Each face of a small demolition tool's frame carries the ends of two jaw pivot pins, 5 mm across and 16 mm apart. The face plate there is 1.5 mm stainless 304 and needs backing on its outside; design that piece, 600 a year. Datum: midway between the pins, z upward. The plate is flat up to z = 9.3, where a bend begins. Its lower edge rises from a point at (±6.5, −9.5) to −5.8 in the middle and to −3.5 at x = ±24; work passes under it, so don't hang below. A 2 mm thick rib stands on the plate's centre line from z = 4.5 up, and is welded in. With one jaw blocked, a pin loads each face with up to 2.7 kN.

The face plate alone can't carry the pin: 2.7 kN on 5 × 1.5 mm is 360 MPa, well above the yield of 304. Another 2 mm brings the bearing length to 3.5 mm and the pressure down to about 154 MPa. I keep to 304, because it welds to the plate without trouble.

It is a flat laser-cut piece that repeats the plate's lower edge, so nothing extra hangs into the work. It ends at z = 9.2, just under the bend, and at x = ±22.5, which leaves a 1.5 mm step at the sides for weld. About 6 mm of metal remains below each hole.

A 4 mm notch comes down the middle to z = 3.2 and clears the rib by 1 mm a side. Pins through the two pivot holes locate the piece for welding, and the holes are reamed in line afterwards. Cut at the finished 5 mm they would leave the reamer nothing to cut, so the laser cuts them at 4.7 mm, which leaves 0.15 mm a side. The reamer passes through the face plate too, and I ask its designer to cut that plate's two pivot holes at 4.7 mm as well.

The model, in build123d:

```python
"""Pivot doubler, drawn flat: the brief's z is y here, and z = 0 is the side that lies on the face plate."""

from build123d import *

PIVOT_X = 8
PILOT_D = 4.7  # reamed to 5 in line with the face plate, after welding
FRAME_X = 24
CHIN_Z, CHIN_TIP, THROAT_Z = -3.5, (6.5, -9.5), -5.8
DOUBLER_T, DOUBLER_X, DOUBLER_TOP, DOUBLER_NOTCH_W, DOUBLER_NOTCH_Z = 2, 22.5, 9.2, 4, 3.2


def outline(corners):
    """A flat shape through corners (x, y) or (x, y, radius)."""
    with BuildSketch() as shape:
        Polygon(*[c[:2] for c in corners], align=None)
        for x, y, *radius in corners:
            if radius:
                fillet(shape.vertices().sort_by_distance((x, y, 0))[0], radius[0])
    return shape.sketch


def both_sides(half):
    """Corners of a symmetric shape from those of its right half."""
    return half + [(-c[0], *c[1:]) for c in reversed(half) if c[0]]


CHIN = [(0, THROAT_Z, 4), (*CHIN_TIP, 3)]


def doubler_outline():
    chin_z = CHIN_Z + (CHIN_TIP[1] - CHIN_Z) * (FRAME_X - DOUBLER_X) / (FRAME_X - CHIN_TIP[0])
    with BuildSketch() as shape:
        add(outline(both_sides([*CHIN, (DOUBLER_X, chin_z, 1), (DOUBLER_X, DOUBLER_TOP, 0.5)])))
        SlotCenterPoint((0, DOUBLER_TOP), (0, DOUBLER_NOTCH_Z + DOUBLER_NOTCH_W / 2), DOUBLER_NOTCH_W, mode=Mode.SUBTRACT)
    return shape.sketch


with BuildPart() as doubler:
    extrude(doubler_outline(), DOUBLER_T)
    with Locations((-PIVOT_X, 0), (PIVOT_X, 0)):
        Hole(PILOT_D / 2)

result = doubler.part
```
